The landing frame of a 265 kg drone is welded up from tubes. This leg stands vertically between a skid and the hub. Heights are from the axis of the collar at its foot.

- Foot: a level collar of 38 mm outside diameter, its axis 20 mm above the ground.
- Top: a flat, level plate at 785 mm.
- At 420 mm, level bars of 30 and 32 mm diameter are welded to its sides; half of the legs also take a sloping 30 mm brace at 380 mm. The ends of these tubes are shaped to suit the leg.
- A hard landing presses 4.7 kN along the leg.
- Drag on the ground pushes its foot sideways with 250 N.
- Both ends are closed by welding.
- 160 a year, for a shop without dies.

Sideways drag sizes this leg, not the landing itself. From the ground up to the bars is 440 mm, so 250 N bends the leg by 110 N m, right where welding has softened the metal to about 110 MPa.

A 35 × 2 mm tube of 6061 sees 68 MPa there. A 25 × 2 mm tube would see 143 MPa and bend. Along the leg, 4.7 kN is only 23 MPa, and the full length would buckle at about 31 kN.

The tube is sawn from stock. Its foot is notched with a 38 mm cutter, so it sits astride the collar with a close gap for TIG welding. The top is cut square for the plate.

Closing both ends traps hot air, which would blow through the last weld. A 3 mm hole, 200 mm above the collar's axis on the inward side, lets it out.

The part in build123d (millimetres):

```python
"""Upright leg."""

import math
from build123d import *

ARMS = 8
ARM_STEP = 360 / ARMS
ARM_Z = 900
HUB_HALF = 88
PLATE_T = 2.28
FLOOR_Z = ARM_Z - HUB_HALF
LEG_CIRCLE = 535
LEG_FAR, LEG_NEAR = (LEG_CIRCLE * f(math.radians(ARM_STEP / 2)) for f in (math.cos, math.sin))
PAD_T = 4.76
LEG_TOP = FLOOR_Z - PLATE_T - PAD_T
LEG_D, BAR_D, THIN_BAR_D, WARNING_D, GEAR_WALL = 35, 32, 30, 25, 2
WELD_VENT_D = 3
SKID_Z = 20
FOOT_D = 38
MID_FOOT_X = -25
BELT_Z, WARNING_Z, BRACE_Z, SPINE_Y = 440, 125, 400, 110
BEAM_W = 40
BEAM_L = 370
UP = (Align.CENTER, Align.CENTER, Align.MIN)


def at(x, y, z, way=(0, 0, 1)):
    """A place whose z points along way."""
    return Location(Plane((x, y, z), z_dir=way))


def tube(d, bore, length):
    with BuildPart() as body:
        Cylinder(d / 2, length, align=UP)
        Hole(bore / 2)
    return body.part


def raked(x, z):
    """The point at height z on the near raked leg that stands at x."""
    return x, -LEG_FAR + (LEG_FAR - LEG_NEAR) * (z - SKID_Z) / (LEG_TOP - SKID_Z), z


def across(point):
    return point[0], -point[1], point[2]


def raked_leg(x):
    return raked(x, SKID_Z), raked(x, LEG_TOP), LEG_D


def upright_leg(x):
    return (x, -LEG_FAR, SKID_Z), (x, -LEG_FAR, LEG_TOP), LEG_D


def end_bar(x):
    return raked(x, BELT_Z), across(raked(x, BELT_Z)), BAR_D


def corner_bar(s):
    return (raked(s * LEG_FAR, BELT_Z), (s * LEG_NEAR, -LEG_FAR, BELT_Z), THIN_BAR_D), [raked_leg(s * LEG_FAR), upright_leg(s * LEG_NEAR), end_bar(s * LEG_FAR)]


SKID_LINE = (-LEG_FAR, -LEG_FAR, SKID_Z), (LEG_FAR, -LEG_FAR, SKID_Z), FOOT_D
SIDE_BAR = (-LEG_NEAR, -LEG_FAR, BELT_Z), (LEG_NEAR, -LEG_FAR, BELT_Z), BAR_D
END_LEGS = [raked_leg(-LEG_FAR), (across(raked(-LEG_FAR, SKID_Z)), across(raked(-LEG_FAR, LEG_TOP)), LEG_D)]
MEMBERS = {
    "Raked leg": (raked_leg(-LEG_FAR), [SKID_LINE]),
    "Upright leg": (upright_leg(-LEG_NEAR), [SKID_LINE]),
    "End bar": (end_bar(-LEG_FAR), END_LEGS),
    "Side bar": (SIDE_BAR, [upright_leg(-LEG_NEAR), upright_leg(LEG_NEAR)]),
    "Left corner bar": corner_bar(-1),
    "Right corner bar": corner_bar(1),
    "Brace": (((-LEG_NEAR, -LEG_FAR, BRACE_Z), (MID_FOOT_X + 5, -LEG_FAR, SKID_Z), THIN_BAR_D), [upright_leg(-LEG_NEAR), SKID_LINE]),
    "Spine bar": (((-LEG_FAR, -SPINE_Y, BELT_Z), (-BEAM_W / 2, -SPINE_Y, BELT_Z), THIN_BAR_D), [end_bar(-LEG_FAR)]),
    "Cross bar": (((0, -LEG_FAR, BELT_Z), (0, -BEAM_L / 2, BELT_Z), THIN_BAR_D), [SIDE_BAR]),
    "Warning bar": ((raked(-LEG_FAR, WARNING_Z), across(raked(-LEG_FAR, WARNING_Z)), WARNING_D), END_LEGS),
}
RAKE = math.degrees(math.atan2(LEG_FAR - LEG_NEAR, LEG_TOP - SKID_Z))


def member_plane(name):
    """Where a member lies: z along it, x as nearly upright as it can be, and outward on an upright leg."""
    a, b = (Vector(p) for p in MEMBERS[name][0][:2])
    way = (b - a).normalized()
    up = Vector(0, -1, 0) if abs(way.Z) > 0.999 else Vector(0, 0, 1)
    return Plane(a, x_dir=up - way * up.dot(way), z_dir=way)


def member_length(name):
    return math.dist(*MEMBERS[name][0][:2])


def vent_place(name):
    """How far along a member the hole lies that lets the air out while it is welded shut."""
    return round(member_length(name) / 4, -1)


def notches(name):
    """(point, direction, diameter) of each notch in the member's own frame; the point lies on the other tube's axis, nearest this one."""
    plane, found = member_plane(name), []
    for a, b, d in MEMBERS[name][1]:
        a, b = (plane.to_local_coords(Vector(p)) for p in (a, b))
        way = (b - a).normalized()
        found.append((a - way * ((a.X * way.X + a.Y * way.Y) / (way.X ** 2 + way.Y ** 2)), way, d))
    return found


name = "Upright leg"

d, length, mitre = MEMBERS[name][0][2], member_length(name), RAKE * (name == "Raked leg")
with BuildPart() as bar:
    add(tube(d, d - 2 * GEAR_WALL, length + d))
    split(bisect_by=Plane((0, 0, length), z_dir=(math.sin(math.radians(mitre)), 0, math.cos(math.radians(mitre)))), keep=Keep.BOTTOM)
    for point, way, notch in notches(name):
        with Locations(at(*point, way)):
            Cylinder(notch / 2, 8 * d, mode=Mode.SUBTRACT)
    with Locations(at(0, 0, vent_place(name), (-1, 0, 0))):
        Cylinder(WELD_VENT_D / 2, d, align=UP, mode=Mode.SUBTRACT)

result = bar.part
```
